- One-way valve for air in a small vacuum pump. It opens and shuts 23 times a second.
- Datum: axis of the M3 screw that holds it on a flat, lapped plate.
- Port: 6.5 mm diameter, centred 17 mm from the datum.
- A clamping piece covers the reed up to 4 mm toward the port. Behind the screw, at 5 mm, its 2 mm pip passes through the reed into the plate.
- Shut: up to 90 kPa presses it on the port. Open: a few tens of millibar must lift it by about 1 mm. Where there is a stop, it lies 1.8 mm above the port's centre.
- Room: 24 mm from the datum. A piston comes within 0.44 mm of the plate.
- Room air, traces of solvent vapour, up to 70 °C. No oil.
- 80,000 a year.

The reed must be soft to open and still bridge the port when shut. At 0.1 mm thick, 90 kPa over the port gives 1.24 × 0.09 × (3.25 / 0.1)² = 118 MPa, low for hard-rolled 301. The same thickness leaves over 0.3 mm to the piston.

A neck 6.4 mm wide and 13 mm from clamp to port centre has a stiffness of about 0.14 N/mm, so 40 mbar lifts it by about 1 mm. Lifted to the stop, it bends with 3 × 190,000 × 0.1 × 1.8 / (2 × 13²), or about 300 MPa.

Over the port it widens to 9.4 mm with a round end, which gives 1.45 mm of seat all round. Corner radii of 3 to 6 mm keep notches out of the bending part.

Two holes, 3.1 mm for the screw and 2.1 mm for the pip, stop it from turning. It is blanked from strip and electropolished, because a burr would hold it off its seat.

CAD program (FreeCAD, mm):

```python
"""Reed."""

import math

import FreeCAD as App
import Part
from FreeCAD import Vector

REED_T = 0.1
REED_HOLE = 3.1
REED_TAIL = 7.7
REED_SIDE = [(-REED_TAIL, 3.2, 3), (9, 3.2, 6), (13.5, 4.7, 4), (21.7, 4.7, 4.6)]  # x, y, corner radius
REED_OUTLINE = [(x, -y, r) for x, y, r in REED_SIDE] + REED_SIDE[::-1]
PIP = 5
PIP_HOLE = 2.1


def outline(points):
    """A face through the corners (x, y, radius)."""
    corners = [Vector(x, y, 0) for x, y, radius in points]
    arcs = []
    for i, (x, y, radius) in enumerate(points):
        corner = corners[i]
        back = (corners[i - 1] - corner).normalize()
        ahead = (corners[(i + 1) % len(corners)] - corner).normalize()
        half = back.getAngle(ahead) / 2
        length = radius / math.tan(half)
        inward = (back + ahead).normalize()
        start = corner + back * length
        middle = corner + inward * (radius / math.sin(half) - radius)
        end = corner + ahead * length
        arcs.append((start, middle, end))

    edges = []
    for i, (start, middle, end) in enumerate(arcs):
        edges.append(Part.Arc(start, middle, end).toShape())
        edges.append(Part.LineSegment(end, arcs[(i + 1) % len(arcs)][0]).toShape())
    return Part.Face(Part.Wire(edges))


reed = outline(REED_OUTLINE).extrude(Vector(0, 0, REED_T))
reed = reed.cut(Part.makeCylinder(REED_HOLE / 2, REED_T + 2, Vector(0, 0, -1)))
reed = reed.cut(Part.makeCylinder(PIP_HOLE / 2, REED_T + 2, Vector(-PIP, 0, -1)))

result = reed
Part.show(result)
```
